Behind a robot's main beam lies a sheet-metal tray, 1,290 mm long, for a cable chain. Three equal brackets carry it; design one.

The beam's rear wall is upright, 6 mm steel, and can be tapped. From the beam's underside, it is flat between 20 and 210 mm up. The tray is 106 mm wide. Its underside lies 138 mm up, and it reaches from 167 to 273 mm behind the wall. Nothing may stand above the tray's underside. The tray will be welded to its brackets before it is mounted.

Chain, cables and tray weigh little. But fitters lean on such trays, so allow 500 N at the outer edge of any one bracket. That makes 360 brackets a year.

Fitters decide the strength here, not the chain. At the tray's edge 500 N has a lever of about 270 mm to the beam: 135 N m. An upright web takes that best. It is 4 mm S235, about 103 mm deep at the beam, where W = 4 x 103² / 6 = 7,070 mm³ and the stress is 19 MPa. Outward it tapers to 25 mm, because the moment falls.

Two flanges, each 44 mm wide, are bent from the same blank, so the bracket needs no weld of its own: one lies on the beam's wall, the other is level under the tray. They stop short of each other, which lets both be bent without tearing the corner.

Three M6 screws, 37.5 mm apart, hold it. The upper one sees about 1.1 kN, which the thread in a 6 mm wall bears. It sits 16 mm from the bend, so the flange there is the weakest place: 1,100 x 16 / (37.5 x 4² / 6) = 176 MPa, below the 235 MPa at which S235 yields, and only while someone leans on the tray.

The flange ends with the tray, 273 mm out. Blanks nest well and all three are the same hand.

CAD program (CadQuery, mm):

```python
"""Tray bracket. Z = 0 lies 528 mm below the beam's underside; Y = 0 is the beam's middle, 190 mm in front of its rear wall's outer face."""

import cadquery as cq

LINK_H = 45
LINK_SOLE = LINK_H / 2 + 2.5  # from an end link's pins to the face that it is screwed to
BEAM_W = 380
TRAY_W = 106
BRACKET_T, BRACKET_FLANGE = 4, 40
SHEET = 2
TRAY_Y, TRAY_Z = 410, 693 - LINK_SOLE
BRACKET_SCREWS = [(-BRACKET_FLANGE / 2 - BRACKET_T, z) for z in (570, 607.5, 645)]
SCREW_CLEAR = 6.6

shelf_z = TRAY_Z - SHEET
reach = TRAY_Y + TRAY_W / 2
heel = 555
tip = 25

wall, back, r = BEAM_W / 2, -BRACKET_FLANGE - BRACKET_T, 2 * BRACKET_T
root = (555, 660)
edge = shelf_z - r

# Flange on the beam's wall
root_mid = sum(root) / 2
flange = (
    cq.Workplane("XY", origin=(0, 0, root[0]))
    .polyline([
        (back, wall), (0, wall), (0, wall + r + 5),
        (-BRACKET_T, wall + r + 5), (-BRACKET_T, wall + BRACKET_T), (back, wall + BRACKET_T),
    ])
    .close()
    .extrude(root[1] - root[0])
    .edges(cq.selectors.NearestToPointSelector((0, wall, root_mid)))
    .fillet(r)
    .edges(cq.selectors.NearestToPointSelector((-BRACKET_T, wall + BRACKET_T, root_mid)))
    .fillet(r - BRACKET_T)
)

# Web
web = (
    cq.Workplane("YZ", origin=(-BRACKET_T, 0, 0))
    .polyline([
        (wall + r, root[0]), (wall + 25, heel), (reach, edge - tip),
        (reach, edge), (wall + 25, edge), (wall + r, root[1]),
    ])
    .close()
    .extrude(BRACKET_T)
)

# Shelf under the tray
shelf_mid = (wall + 35 + reach) / 2
shelf = (
    cq.Workplane("XZ", origin=(0, reach, 0))
    .polyline([
        (0, edge - 5), (0, shelf_z), (back, shelf_z),
        (back, shelf_z - BRACKET_T), (-BRACKET_T, shelf_z - BRACKET_T), (-BRACKET_T, edge - 5),
    ])
    .close()
    .extrude(reach - (wall + 35))
    .edges(cq.selectors.NearestToPointSelector((0, shelf_mid, shelf_z)))
    .fillet(r)
    .edges(cq.selectors.NearestToPointSelector((-BRACKET_T, shelf_mid, shelf_z - BRACKET_T)))
    .fillet(r - BRACKET_T)
)

# Screw holes
screw_holes = (
    cq.Workplane("XZ", origin=(0, wall + BRACKET_T + 0.5, 0))
    .pushPoints(BRACKET_SCREWS)
    .circle(SCREW_CLEAR / 2)
    .extrude(BRACKET_T + 1)
)

result = flange.union(web).union(shelf).cut(screw_holes)
```
